Two flat decks of a quadcopter frame, each 2.5 mm thick, must be held 27 mm apart at nose and tail. At each of six places an M3 x 8 button screw with a nylon locking patch comes through a 3.4 mm hole in the lower deck and another through the same in the upper one, both on the same upright line, and they are tightened to 0.8 N m. The two rearmost places also carry an antenna bracket of soft TPU, pushed on from above: its two sleeves, bored 4.99 mm at the ends and 4.75 mm at the middle, must grip what stands there. At the other four, neighbouring parts leave room for 8 mm across. The frame is built and taken apart by hand, and is kept light. That makes 12,000 pieces a year.

A round post with a thread in each end does this, turned from 6061-T6 bar and anodised for outdoor use. Its length is the gap, 27 mm.

The diameter follows from the screws. At 0.8 N m one pulls with about 0.8 / (0.2 x 0.003) = 1,330 N, which presses the deck against the post's end face. With a 5 mm post and a 0.3 mm chamfer, the two touch on a ring from the hole's 3.4 mm out to 4.4 mm, or 6.1 mm². The pressure is 218 MPa, below the alloy's yield of about 275 MPa. A 4 mm post with that chamfer would have no face left outside the hole. At 5 mm the post is also a push fit in the bracket's sleeves, 0.25 mm over their bore at the middle.

An 8 mm screw reaches 5.5 mm past the deck, so M3 threads 8 mm deep leave room for its tip. The 2.5 mm tapping drill goes right through, which saves a little mass and lets chips out.

A smooth post would give the hand no hold, while the screws' locking patches drag it round before the deck grips it, and again when they are undone. So the post gets a diamond knurl of 0.5 mm pitch along its length on the lathe, 5 mm across the crests. Its grooves are about 0.25 mm deep, which leaves 4.5 mm across their roots. That is outside the end faces' 4.4 mm, so the ring that bears on the deck stays whole.

CAD program (build123d, mm):

```python
"""Standoff, drawn smooth: the diamond knurl that it is held by is added on the lathe."""

from build123d import *

GAP = 27  # clear height between the plates
M3 = 3
M3_PITCH = 0.5
STANDOFF_D = 5  # across the knurl's crests
POST_CHAMFER = 0.3
TAP_DRILL_D, TAP_DEPTH = M3 - M3_PITCH, 8
d = STANDOFF_D
length = GAP

with BuildPart() as post:
    Cylinder(d / 2, length, align=(Align.CENTER, Align.CENTER, Align.MIN))
    chamfer(post.edges().filter_by(GeomType.CIRCLE), POST_CHAMFER)
    Hole(TAP_DRILL_D / 2)
    with Locations((0, 0, TAP_DEPTH / 2), (0, 0, length - TAP_DEPTH / 2)):
        Cylinder(M3 / 2, TAP_DEPTH, mode=Mode.SUBTRACT)

result = post.part
```
